Each rotor of a hobby drone has one nut on top that holds the propeller. Owners take it off often, and it is the most visible piece of hardware on the craft.

What it has to do:
- Fit an M6 x 1 stud that stands 6.9 mm above the washer, and cover its end.
- Bear on a steel washer, 12 mm outside and 6.4 mm inside, without overhanging it.
- Take 2 N m from an ordinary spanner, which pulls the stud with about 1.7 kN.
- Spin at up to 12,400 rpm, so it must be light and run true.
- Stand no more than 20 mm above the washer.
- Live outdoors in dry weather.

We need 120,000 a year.

A closed nut covers the stud's end, and aluminium keeps it light. It is cut from 10 mm hexagon bar of 6061-T6, so the spanner flats come with the stock and the rest is turned. Across its corners the hexagon measures 11.5 mm, just inside the 12 mm washer. It is 4.5 mm high, enough for a spanner.

The thread is 8 mm deep, so the 6.9 mm of stud can't reach its end before the propeller is clamped. A 5 mm drill goes on to 9.6 mm to give the tap room. Above the hexagon the nut narrows to 8.2 mm, which leaves 1.1 mm of wall round the thread, and closes in a half-round dome. At 12.4 mm overall, 1.3 mm of metal remains over the drill's point. The dome has no edges to catch a hand, and polishes easily.

CAD program (CadQuery, mm):

```python
"""Propeller nut."""

from math import cos, radians, sin, tan
import cadquery as cq

STUD_D = 6
NUT_FLATS, NUT_HEX_H, NUT_DOME_D, NUT_H = 10, 4.5, 8.2, 12.4
NUT_THREAD, NUT_DRILL_D, NUT_DRILL = 8, 5, 9.6


def drill_point(d):
    return d / 2 / tan(radians(59))


corner, dome = NUT_FLATS / 2 / cos(radians(30)), NUT_DOME_D / 2
bevel = (corner - NUT_FLATS / 2 + 0.2) * tan(radians(30))
nut = (
    cq.Workplane("XZ")
    .moveTo(0, NUT_DRILL + drill_point(NUT_DRILL_D))
    .lineTo(NUT_DRILL_D / 2, NUT_DRILL)
    .lineTo(NUT_DRILL_D / 2, NUT_THREAD)
    .lineTo(STUD_D / 2, NUT_THREAD)
    .lineTo(STUD_D / 2, 0)
    .lineTo(corner + 0.1, 0)
    .lineTo(corner + 0.1, NUT_HEX_H - bevel)
    .lineTo(NUT_FLATS / 2 - 0.1, NUT_HEX_H)
    .lineTo(dome, NUT_HEX_H)
    .lineTo(dome, NUT_H - dome)
    .threePointArc(
        (dome * cos(radians(45)), NUT_H - dome + dome * sin(radians(45))),
        (0, NUT_H),
    )
    .close()
    .revolve(360, (0, 0, 0), (0, 1, 0))
)
nut = nut.intersect(cq.Workplane("XY").polygon(6, 2 * corner).extrude(NUT_H))

result = nut
```
